This connecting link joins a crank to a rocking tray, with 75 mm between centres, and 3,000 are made a year. At the crank it holds a ball bearing of 16 mm outside diameter and 5 mm width, which circles at a 7 mm radius, with the crank's face 3 mm in front of the bearing and a chassis 22.5 mm below the crank's axis; at the tray it turns on a steel journal of 9.95 mm diameter, 12 mm long between two shoulders and centred on the bearing's plane, where no grease is wanted near the samples. It passes a slot 58 x 12.5 mm in the cover, and carries up to 175 N push and pull at 100 strokes a minute, or 370 N when a hand rests on the tray.

Acetal runs dry on a steel journal, so the upper eye needs no bush and no grease. Under 370 N the pressure there is 370 / (10 x 8 mm) = 4.6 MPa.

The link is 8 mm thick, which leaves 2 mm free to each shoulder, so it can't be pinched when parts are a little out of line. The weakest section is across that eye, 15 mm outside and 10 mm inside: 370 / 40 mm² is 9 MPa, low for acetal.

Between the eyes a 2.5 mm web carries three ribs on each side. This is stiff against bending and moulds with even, thin sections. Moulded holes would not be true enough, so both eyes are bored afterwards. The bearing's seat is 15.9 mm, a 0.1 mm press fit, and a 1.5 mm lip on the crank's side keeps the bearing from working through.

The part in build123d (millimetres):

```python
"""Link."""

from math import radians, tan
from build123d import *

LINK_L = 75
LINK_T = 8
LINK_EYE = 15
LINK_BIG = 22
BEARING_D, BEARING_W, BEARING_SEAT = 16, 5, 15.9  # bearing 625, pressed into the link
SLEEVE_D = 10
DOWN = (Align.CENTER, Align.CENTER, Align.MAX)


def post(at, d, tip, root, draft=0.6):
    """A round boss that is d across at its tip and widens toward its root."""
    height = abs(root - tip)
    return Solid.make_cone(d / 2, d / 2 + height * tan(radians(draft)), height, Plane((*at, tip), z_dir=(0, 0, root - tip)))


def rib(start, end, root, tip, thick):
    run = Vector(*end) - Vector(*start)
    thin = thick / 2 - abs(tip - root) * tan(radians(1))
    with BuildPart() as web:
        for z, half, short in ((root, thick / 2, 0), (tip, thin, 1)):
            with BuildSketch(Plane(Vector(*start, z) + run / 2, x_dir=run, z_dir=(0, 0, 1))):
                Rectangle(run.length - short, 2 * half)
        loft(ruled=True)
    return web.part


stock = 0

half, web = LINK_T / 2, 1.25
with BuildPart() as link:
    for s in (-1, 1):
        add([post((0, 0), LINK_BIG, s * half, 0, 1), post((0, LINK_L), LINK_EYE, s * half, 0, 1)])
        add(rib((0, 0), (0, LINK_L), 0, s * web, LINK_EYE - 4))
        add([rib((x, 0), (x, LINK_L), 0, s * half, thick) for x, thick in ((-5.7, 2.2), (0, 1.8), (5.7, 2.2))])
    with Locations((0, LINK_L)):
        Hole(SLEEVE_D / 2 - stock)
    with Locations((0, 0, BEARING_W / 2)):  # the lip lies between bearing and crank, so the link can't walk off
        Cylinder(BEARING_SEAT / 2 - stock, LINK_T, align=DOWN, mode=Mode.SUBTRACT)
    Hole(BEARING_D / 2 - 1)

result = link.part
```
